The open lattice tail of a scale model helicopter has a three-cornered section, point down. This part is its left face. Datum: the point at the front end; x rearward, y left, z up.

- Outer corners: keel from (0, 0, 0) to (198, 0, 49.3); upper left edge from (0, 16.4, 29) to (198, 4.3, 56.8).
- The right face meets it on the centre plane.
- A flat top panel lies on the upper edge, with slots 2.5 mm long at x = 49.5, 99 and 148.5.
- The front fits over a three-cornered spigot with corner prongs 10 mm long.
- A tail guard's tenons, 3 mm long and 1 mm thick, enter the keel on the centre plane at x = 138.5 and 174.5.
- 3 N from any side on the tail guard, at x = 223.
- Must look like welded tube and be very light. 20,000 a year.

A flat panel lets every opening of the lattice face the mould's parting direction, so no slides are needed. ABS moulds thin bars and can be cemented to its neighbours.

The panel is 1.1 mm thick with 1.1 mm bars. Six bays have crossed diagonals and the two small rear ones a single diagonal. The 3 N load puts 3 x 223 / 29 = 23 N into the keel at the front. The two sides' keel strips have nearly 4 mm² there, so the stress is about 6 MPa.

Lower and upper edges are mitred to the centre plane and to the top panel, which gives the cement a face instead of a line. The keel's sharp tip is cut back 0.9 mm, because a feather edge won't fill.

Three tabs, 2.4 mm long and 0.9 mm high, locate the top panel. Half a mortise for each tenon is cut into the keel, and the lattice is filled in round it.

CAD program (build123d, mm):

```python
"""Left boom side. A flat lattice under z = 0, mitred to the keel and to the top panel, with tabs for the latter and half a mortise for each stay of the guard.
The panel is laid flat: z = 0 is its outer face, x runs rearward along the keel from the front point, and y toward the upper edge.
The places below have x forward and z up, with the front point at z = 41.4. boom_from, boom_to and guard_stays are x in the helicopter's axes,
where the front point is at x = -77.5; the corners and planes that the functions return count x from the front point."""

import math
from build123d import *

glue_gap = 0.03
boom_from, boom_to, boom_half, boom_depth, boom_top, boom_end_top, boom_taper = -77.5, -275.5, 16.4, 29, 70.4, 98.2, 0.26
boom_t, boom_bays, boom_crossed, boom_bar, boom_chord, boom_keel, boom_land = 1.1, 8, 6, 1.1, 1.4, 2.9, 0.9  # three flat panels
boom_tabs = (2, 4, 6)
tab_l = 2.4
tab_h = 0.9
tab_play = 0.05
guard_stays = (-252, -216)
stay_lug = (5.5, 1.8)
stay_tenon = (3, 1, 2.6)


def rounded(corners):
    """A face through corners (x, y, radius)."""
    face = Face(Wire.make_polygon([c[:2] for c in corners]))
    for x, y, r in corners:
        if r:
            face = face.fillet_2d(r, [face.vertices().sort_by_distance((x, y, 0))[0]])
    return face


def boom_corners(share):
    """Left upper corner and keel of the boom's section, under its top panel, at a share of its length; x from the boom's front."""
    size, x, z = 1 - share * (1 - boom_taper), share * (boom_to - boom_from), boom_top + share * (boom_end_top - boom_top)
    return Vector(x, boom_half * size, z), Vector(x, 0, z - boom_depth * size)


def boom_side_plane(hand):
    """The outer face of a side panel, its normal pointing outward."""
    (top, keel), (_, end) = boom_corners(0), boom_corners(1)
    return Plane(origin=keel, x_dir=end - keel, z_dir=(end - keel).cross(Vector(0, hand * top.Y, top.Z) - keel) * hand)


def boom_top_plane():
    return Plane(origin=(0, 0, boom_top), x_dir=(boom_to - boom_from, 0, boom_end_top - boom_top), z_dir=(boom_end_top - boom_top, 0, boom_from - boom_to))


def window(corners):
    """The opening between three bars, or nothing if it would be too small to mould."""
    a, b, c = corners
    sides = [(b - c).length, (c - a).length, (a - b).length]
    centre, r = (a * sides[0] + b * sides[1] + c * sides[2]) / sum(sides), abs((b - a).cross(c - a).Z) / sum(sides)
    if r - boom_bar / 2 < 0.9:
        return []
    points = [centre + (p - centre) * (1 - boom_bar / 2 / r) for p in corners]
    return [rounded([(p.X, p.Y, 0.5) for p in points[::1 if (b - a).cross(c - a).Z > 0 else -1]])]


def lattice(lower, upper, crossed):
    """Openings between two rows of nodes: crossed bays first, then bays with one diagonal."""
    openings = []
    for k in range(boom_bays):
        a, b, c, d = lower[k], lower[k + 1], upper[k + 1], upper[k]
        middle = a + (c - a) * ((d - a).length / ((d - a).length + (c - b).length))
        triangles = [(a, b, middle), (b, c, middle), (c, d, middle), (d, a, middle)] if k < crossed else [(a, b, c), (a, c, d)] if crossed or k % 2 else [(a, b, d), (b, c, d)]
        openings += [face for triangle in triangles for face in window(triangle)]
    return openings


def boom_nodes(plane, hand):
    """Upper corners and keel points at the frames, in the plane's coordinates."""
    shares = [0.008] + [k / boom_bays for k in range(1, boom_bays)] + [0.99]
    pairs = [boom_corners(s) for s in shares]
    return [[plane.to_local_coords(Vector(p.X, hand * p.Y, p.Z)) for p in row] for row in zip(*pairs)]


def boom_tab(frame, hand):
    """A tab on a side's top edge: flush with the outer face, and square to the top panel on the inside."""
    top, side = boom_top_plane(), boom_side_plane(hand)
    corner = boom_corners(frame / boom_bays)[0]
    at, normal = top.to_local_coords(Vector(corner.X, hand * corner.Y, corner.Z)), top.to_local_coords(top.origin + side.z_dir)

    def skin(x, z, depth):
        return Vector(at.X + x, at.Y - (depth + normal.X * x + normal.Z * z) / normal.Y, z)

    ends = [Wire.make_polygon([skin(x, 0, 0), skin(x, tab_h, 0), skin(x, 0, boom_t) + Vector(0, 0, tab_h), skin(x, 0, boom_t)]) for x in (-tab_l / 2, tab_l / 2)]
    return Solid.make_loft(ends, ruled=True)


def keel_place(x):
    """On the keel's sharp line: x along it toward the nose, y up, z to the right."""
    start, end = boom_corners(0)[1], boom_corners(1)[1]
    return Location(Plane(origin=boom_corners((x - boom_from) / (boom_to - boom_from))[1], x_dir=start - end, z_dir=(0, -1, 0)))


hand = 1

plane = boom_side_plane(hand)
tops, keels = boom_nodes(plane, hand)
up, flat = Vector(0, math.copysign(1, tops[0].Y)), plane.location.inverse()
front, end = (tops[0] - tops[1]).normalized() * 3, (tops[-1] - tops[-2]).normalized() * 1.6
with BuildPart() as panel:
    with BuildSketch():
        corners = [keels[0] + up * boom_land + Vector(-3, 0), keels[-1] + up * boom_land + Vector(1.6, 0), tops[-1] + end, tops[0] + front]
        add(rounded([(p.X, p.Y, 0) for p in corners[::int(up.Y)]]))
        add(lattice([p + up * (boom_keel - boom_bar / 2) for p in keels], [p - up * (boom_chord - boom_bar / 2) for p in tops], boom_crossed), mode=Mode.SUBTRACT)
        with Locations([((flat * keel_place(x)).position.X, up.Y * boom_keel) for x in guard_stays]):
            RectangleRounded(stay_lug[0], boom_keel, 1)
        with Locations([((flat * keel_place(x)).position.X, 0) for x in guard_stays]):
            Rectangle(stay_tenon[0] + 2 * tab_play, 2 * (boom_land + stay_tenon[1]), mode=Mode.SUBTRACT)
    extrude(amount=-boom_t)
    for mitre in (Plane(origin=(0, 0, 0), z_dir=(0, -hand, 0)), boom_top_plane(), Plane.YZ):
        split(bisect_by=Plane(flat * mitre.location), keep=Keep.BOTTOM)
    add([flat * boom_top_plane().location * boom_tab(frame, hand) for frame in boom_tabs])
    with Locations([flat * keel_place(x) for x in guard_stays]):
        Box(stay_tenon[0] + 2 * tab_play, 4 * boom_keel, stay_tenon[1] + 2 * glue_gap, mode=Mode.SUBTRACT)

result = panel.part
```
